In a tap-off box this conductor takes the neutral, 250 A continuously, from the plug to the cable's lug. With y = 0 at the plug's mid-plane and z = 0 at the bar's lower end, contact fingers clamp 31 mm of its end from both sides with M6 screws at z = 9 and 24 mm and need a flat 25 mm wide and 5 mm thick; insulating posts carry it from below at y = 39.5 mm, z = 199 mm with an M8 bolt, and at y = 215.5 mm, z = 169 mm, again with M8; the lug's M10 bolt stands at y = 245.5 mm on the lower level. It works indoors in air of about 60 °C, and 2,000 are made a year.

The fingers already ask for a 25 x 5 mm end, and that section carries 250 A at 2.0 A/mm². I keep it throughout, so the part is a length of stock flat bar in ETP copper, cut, punched and bent. One piece also avoids a bolted joint that would heat and need checking.

It rises from the plug, turns over the first post, drops 30 mm in a crank and runs level over the second post to the lug. The bends have an inside radius of one thickness. The developed length is about 480 mm, so the resistance is 66 µΩ at 20 °C. In air of 60 °C the bar runs at about 80 °C, which makes it near 82 µΩ and the loss about 5 W.

The hole at the second post is 11 mm, like the lug's. It leaves 70 mm² and 3.6 A/mm² over a very short length, which I accept. The bar ends 12.5 mm beyond the lug's bolt. Tin plating keeps the joints from oxidising.

The part in OpenSCAD (millimetres):

```openscad
// Neutral bar. The plug's mid-plane lies at y = 110.5 here and the bar's lower end
// at z = 133; the brief counts y and z from these.

$fn = 96;

CLEAR_6 = 6.6;
CLEAR_8 = 9;
CLEAR_10 = 11;
TOP = 370;
FLOOR = 155;
FRONT = 2;
CHEEK_RIB = 22;
TRUNKING_W = 240;
TRUNKING_Y = FRONT + CHEEK_RIB + 0.5 + TRUNKING_W / 2;
BAR_W = 25;
BAR_T = 5;
BAR_END = 12.5;
STRAP_TOP = -38;
BUS_PITCH = 34;
PLUG_Y = TRUNKING_Y - BUS_PITCH;
PLUG_TOP = FLOOR + 9;
PLUG_BOLTS = [7, 22];
PLUG_LAP = 31;
BAR_Z = TOP + STRAP_TOP;
CRANK_Y = 305;
CRANK = 30;
NEAR_POST_Y = 150;
FAR_POST_Y = 326;
CABLE_LUG_Y = FAR_POST_Y + 30;  // bar end 25: two holes 11 at 30; the post's bolt stands in the inner one

HIGH = BAR_Z + BAR_T / 2;
LOW = HIGH - CRANK;
EPS = 0.1;

// The bar's route (y, z): up from between a pair of fingers, over the first post,
// down the crank, over the second post, and on to the cable lug's M10 bolt.
ROUTE = [
    [PLUG_Y, PLUG_TOP - PLUG_LAP],
    [PLUG_Y, HIGH],
    [CRANK_Y, HIGH],
    [CRANK_Y, LOW],
    [CABLE_LUG_Y + BAR_END, LOW]
];

function unit(v) = v / norm(v);
function normal(angle) = [-sin(angle), cos(angle)];

// One face of the bent sheet: side 1 is left of the route, -1 is right.
function face(points, side, thick, radius) =
    let (last = len(points) - 1, steps = $fn / 4)
    [
        for (i = [0 : last])
            let (
                p = points[i],
                a = unit(i == 0 ? points[1] - p : p - points[i - 1]),
                b = unit(i == last ? p - points[i - 1] : points[i + 1] - p),
                heading = atan2(a.y, a.x),
                turn = atan2(a.x * b.y - a.y * b.x, a * b),
                bend = sign(turn),
                middle = radius + thick / 2,
                centre = p + bend * middle * (normal(heading) + normal(heading + turn)) / (1 + a * b),
                r = middle - bend * side * thick / 2
            )
            each (i == 0 || i == last
                ? [p + side * thick / 2 * normal(heading)]
                : [for (k = [0 : steps]) centre - bend * r * normal(heading + turn * k / steps)])
    ];

// Bent sheet: the middle of its thickness runs through the points.
module strip(points, width, thick) {
    right = face(points, -1, thick, thick);
    left = face(points, 1, thick, thick);
    rotate([90, 0, 90])
        linear_extrude(height = width, center = true)
            polygon(concat(right, [for (i = [len(left) - 1 : -1 : 0]) left[i]]));
}

module hole(d) {
    cylinder(d = d, h = BAR_T + 2 * EPS, center = true);
}

difference() {
    strip(ROUTE, BAR_W, BAR_T);

    for (z = PLUG_BOLTS)
        translate([0, PLUG_Y, PLUG_TOP - z])
            rotate([90, 0, 0])
                hole(CLEAR_6);

    translate([0, NEAR_POST_Y, HIGH])
        hole(CLEAR_8);

    for (y = [FAR_POST_Y, CABLE_LUG_Y])
        translate([0, y, LOW])
            hole(CLEAR_10);
}
```
